- Load surface of a cantilevered robot tray: 5 kg of dishes, and a spilled 0.2 litre glass must stay on it. 8,000 a year.
- Datum: mid-plane (x), drive axle (y, forward), joint with the under-shell (z 0), in mm. The robot has two such trays; for the upper one, y counts from 13.4 aft of the axle.
- Steel frame below: flat at z −7, 96 wide, from y −135 forward. Holes at x ±32, y −115 and 70; windows at y −67 to −23 and 2 to 46.
- Under-shell: 383 wide, y −221 to 190, with a 2 mm tongue set in 1.4. Screws at x ±95, y −160; x ±150, y −40; x ±110, y 105, in wells that end at z −7.
- Spine: passes through at the front, 188 wide at the lower tray and 180 at the upper, rear face at y 152, leaning aft 3 degrees. A rubber seal bonded to this part fills 3.5 mm round it, and 7.5 at the flanks of the upper tray's spine.
- Also carries a light board (x ±55, y −190, z −4) and a camera (x ±14, y −45, z −21).
- Hot plates stand on a separate 2 mm pad.

The spill sets the section. The floor lies 4 above the joint and the rim's crest at 9, climbing to 17 beside the spine. With the pad in place, 3 mm of depth over some 1,150 cm² holds about 0.35 litre. Round the spine a wall rises to 15; it closes the rim's ends and gives the seal a face to bond to.

The steel frame carries the load, so the ABS only has to span outward from it. The floor is 2.5 thick with five cross ribs underneath. They reach down to z −7 and rest on the frame, and I place them at y −130, −80, −10, 50 and 120 to miss its windows.

All bosses for frame, under-shell, light board and camera hang from the underside, so no screw breaks the wet surface. The outer edge laps 2 down over the under-shell's tongue, and drips fall off outside. Everything draws up or down, so a plain two-plate mould with a side gate does it.

The part in build123d (millimetres):

```python
"""Tray top."""

import math
from bisect import bisect
from itertools import accumulate
from build123d import *

CUT = Mode.SUBTRACT
UP = (0, 0, 1)
SIDES = (-1, 1)


def pairs(*spots):
    """Each spot on the left and on the right."""
    return [(side * x, *rest) for x, *rest in spots for side in SIDES]


DRAFT = 1
SLOPE = math.tan(math.radians(DRAFT))
BOSS_D = 7.5
PILOT_D = 2.8
SMALL_BOSS_D, SMALL_PILOT_D = 5, 1.75  # for ST2.2 screws
LIP = 1.2
LAP_GAP = 0.2
SPINE_FRONT = [(170, 191, 0, 229, 2.5), (232, 192, 0, 230, 2.5), (252, 186, 13, 230, 2.5), (272, 169, 58, 230, 2.5), (303, 136, 119, 230, 2.55), (346, 114, 152, 230, 2.8),
               (440, 101, 164, 229, 3.3), (580, 94, 158, 224, 3.4), (735, 90, 150, 214, 3.4), (835, 90, 144, 206, 3.4), (930, 90, 132, 198, 3.6), (1030, 90, 96, 188, 4)]
SPINE_BACK = [(236.5, 137, 110), (252, 158, 123), (272, 174, 139), (303, 181, 153), (346, 183, 160), (420, 182, 160), (500, 178, 156), (580, 174, 152), (838, 160.5, 138.5)]
BACK_N, BACK_CUT = 3, 0.25
CAMERA_PITCH = 28
LEVELS = (580, 835)
TRAY_DROP = 6
TRAY_W, TRAY_REAR, TRAY_FRONT, TRAY_MID, TRAY_NS, COLLAR = 191.5, -221, 190, -40, (2.8, 2.6), 8
TRAY_RIM = [(0, 0, 0), (0.8, 4, 0.4), (3, 7.5, 0.85), (7, 9, 1), (11.5, 7.8, 0.85), (16.5, 5.3, 0.35), (22, 4, 0)]  # inset, height, share of the collar
TRAY_GROOVE = [(2.4, -1, 0), (3.2, 3, 0.35), (4.8, 5.6, 0.78), (7, 6.5, 0.92), (10.3, 5.5, 0.78), (15.3, 3, 0.3), (21.5, 1.5, 0)]
LIGHT_BOARD_AT = (0, -190, -4)
LIGHT_SCREW_X = 55
TRAY_SCREWS, BELLY_SCREWS = pairs((32, -115), (32, 70)), pairs((95, -160), (150, -40), (110, 105))
TRAY_SEAT = -7
TRAY_CAMERA_AT = (0, -45, -21)
SPILL_WALL_Z = 15
TRAY_LIP_H = 2
SEAL_GAP = 3.5
LEAN = 3


def blend(rows, at):
    """The row at this value of the first column, on curves that never overshoot."""
    k = min(max(bisect([r[0] for r in rows], at) - 1, 0), len(rows) - 2)
    rate = lambda i, c: (rows[i + 1][c] - rows[i][c]) / (rows[i + 1][0] - rows[i][0])
    step = rows[k + 1][0] - rows[k][0]
    t, out = (at - rows[k][0]) / step, []
    for c in range(1, len(rows[0])):
        here = rate(k, c)
        p, q = (2 * here * r / (here + r) if here * r > 0 else 0 for r in (rate(max(k - 1, 0), c), rate(min(k + 1, len(rows) - 2), c)))
        out.append((1 + 2 * t) * (1 - t) ** 2 * rows[k][c] + t * (1 - t) ** 2 * step * p + t * t * (3 - 2 * t) * rows[k + 1][c] + t * t * (t - 1) * step * q)
    return out


def spaced(points, count):
    """So many points at even steps along a fine polyline."""
    run = [0, *accumulate(math.dist(a, b) for a, b in zip(points, points[1:]))]
    spots = [(bisect(run, s := run[-1] * k / (count - 1)) - 1, s) for k in range(1, count - 1)]
    return [points[0], *(tuple(u + (v - u) * (s - run[i]) / (run[i + 1] - run[i]) for u, v in zip(points[i], points[i + 1])) for i, s in spots), points[-1]]


def full(u, n):
    """A unit superellipse's half width at height u."""
    return max(1 - abs(u) ** n, 0) ** (1 / n)


def arch(place, n, cut=0.0):
    """Half a superellipse; place(u, v) puts its unit points in space. cut leaves off its steepest part, for draft."""
    start = math.atan2(cut, full(cut, n))
    turns = [start + (math.pi - 2 * start) * k / 360 for k in range(361)]
    fine = [(math.cos(t) / (r := (abs(math.cos(t)) ** n + abs(math.sin(t)) ** n) ** (1 / n)), math.sin(t) / r) for t in turns]
    unit = lambda p: Vector(place(p[0] / fine[0][0], (p[1] - cut) / (1 - cut)))
    points = spaced(fine, 17)
    step = math.dist(*points[:2])
    ways = [(unit(b) - unit(a)) * (step / math.dist(a, b)) for a, b in (fine[:2], fine[-2:])]
    return Edge.make_spline([unit(p) for p in points], ways, parameters=list(range(17)), scale=False)


def oval(half, rear, front, mid, z, ns, lift=lambda y: 0):
    """A ring of two arches, widest at y = mid; lift raises it by an amount that depends on y."""
    point = lambda x, y: (x, y, z + lift(y))
    return Wire([arch(lambda u, v: point(half * u, mid + (front - mid) * v), ns[1]), arch(lambda u, v: point(-half * u, mid + (rear - mid) * v), ns[0])])


def peg(at, way, d, length, draft=DRAFT):
    """A boss or core pin: d across at its tip, growing along way."""
    plane = Plane(Vector(at), z_dir=way)
    return Solid.make_cone(d / 2, d / 2 + length * math.tan(math.radians(draft)), length, plane) if draft else Solid.make_cylinder(d / 2, length, plane)


def pilots(spots, way, depth, d=PILOT_D):
    """Cored holes for thread-forming screws."""
    return [peg(Vector(at) - Vector(way) * 0.2, way, d, depth + 0.2, -DRAFT / 2) for at in spots]


def rib(a, b, tip_z, root_z, t, draft=DRAFT):
    """A drafted rib between two plan points, t thick at its tip."""
    a, b, grow = Vector(a), Vector(b), 2 * abs(root_z - tip_z) * math.tan(math.radians(draft))
    ring = lambda z, more: Plane((a + b) / 2 + Vector(0, 0, z), x_dir=b - a, z_dir=UP) * Wire.make_rect((b - a).length + more, t + more)
    return Solid.make_loft([ring(tip_z, 0), ring(root_z, grow)], True)


def seam_x(y, z, wall=0.0):
    half, mid, nose, n = blend(SPINE_FRONT, z)
    return (half - wall) * full((y - mid + wall) / (nose - mid), n)


def tray_ring(inset, z, share=0.0):
    rise = lambda y: share * COLLAR * (t := min(max((y - 85) / 75, 0), 1)) ** 2 * (3 - 2 * t)
    return oval(TRAY_W - inset, TRAY_REAR + inset, TRAY_FRONT - inset, TRAY_MID, z, TRAY_NS, rise)


def tray_body(rows):
    return Solid.make_loft([tray_ring(*row) for row in spaced([blend([(i, *r) for i, r in enumerate(rows)], (len(rows) - 1) * k / 120) for k in range(121)], 19)])


def bite(half, seam, crown, z):
    """A level ring round the spine's rear, open toward the front."""
    edge = arch(lambda u, v: (half * u, seam + (crown - seam) * v, z), BACK_N, BACK_CUT)
    corners = [edge @ 1, Vector(-half - 4, seam + 60, z), Vector(half + 4, seam + 60, z), edge @ 0]
    return Wire([edge, *(Edge.make_line(a, b) for a, b in zip(corners, corners[1:]))])


def notch_ring(z, grow, drop=0):
    """Round the spine where it is as wide as so far below the lower tray."""
    (seam, crown), lean = blend(SPINE_BACK, LEVELS[0] - TRAY_DROP), z * math.tan(math.radians(LEAN))
    return bite(seam_x(seam, LEVELS[0] - drop) + grow + bool(drop) * (z + 70) * SLOPE * 0.7, seam - lean, crown - lean - grow, z)


def tray_notch(gap, drop=0):
    """The bite that the spine takes out of a tray."""
    return Solid.make_loft([notch_ring(z, gap, drop) for z in (-70, 30)], True)


def light_screws():
    return [(side * LIGHT_SCREW_X, *LIGHT_BOARD_AT[1:]) for side in SIDES]


def tray_camera_screws():
    return [(side * CAMERA_PITCH / 2, *TRAY_CAMERA_AT[1:]) for side in SIDES]


def tray_spigot(gap):
    """The under-shell's tongue, or with a gap the rebate with which the top laps over it"""
    return Solid.make_loft([tray_ring(LIP + LAP_GAP + more - gap, z) for more, z in ((0, -1), (0.1, TRAY_LIP_H + gap))], True)


under = TRAY_GROOVE[-1][1]
seats = [(x, y, TRAY_SEAT) for x, y in TRAY_SCREWS + BELLY_SCREWS]
small = light_screws() + tray_camera_screws()
with BuildPart() as room:
    add(tray_spigot(LAP_GAP))
    add(Solid.extrude(Face(tray_ring(7, -2)), (0, 0, 10)), mode=CUT)
    add(tray_body(TRAY_GROOVE))
    add(Solid.make_loft([notch_ring(-2, SEAL_GAP + 2.4), notch_ring(20, SEAL_GAP + 2.2)], True), mode=CUT)
with BuildPart() as top:
    add(tray_body(TRAY_RIM))
    wall = Solid.make_loft([notch_ring(3, SEAL_GAP + 3), notch_ring(SPILL_WALL_Z, SEAL_GAP + 1.8)], True)
    add(wall & Solid.make_loft([tray_ring(6, 0), tray_ring(7, 20)], True))  # keeps spills out of the spine
    add(room.part, mode=CUT)
    add(tray_notch(SEAL_GAP), mode=CUT)
    add([rib((-x, y), (x, y), TRAY_SEAT, under + 1, 1.3) for x, y in ((140, -130), (160, -80), (160, -10), (150, 50), (118, 120))])
    add([peg(at, UP, BOSS_D, under + 1 - at[2]) for at in seats] + [peg(at, UP, SMALL_BOSS_D, under + 1 - at[2]) for at in small])
    add(pilots(seats, UP, under - TRAY_SEAT) + [pilots([at], UP, min(under - at[2], 17), SMALL_PILOT_D)[0] for at in small], mode=CUT)

result = top.part
```
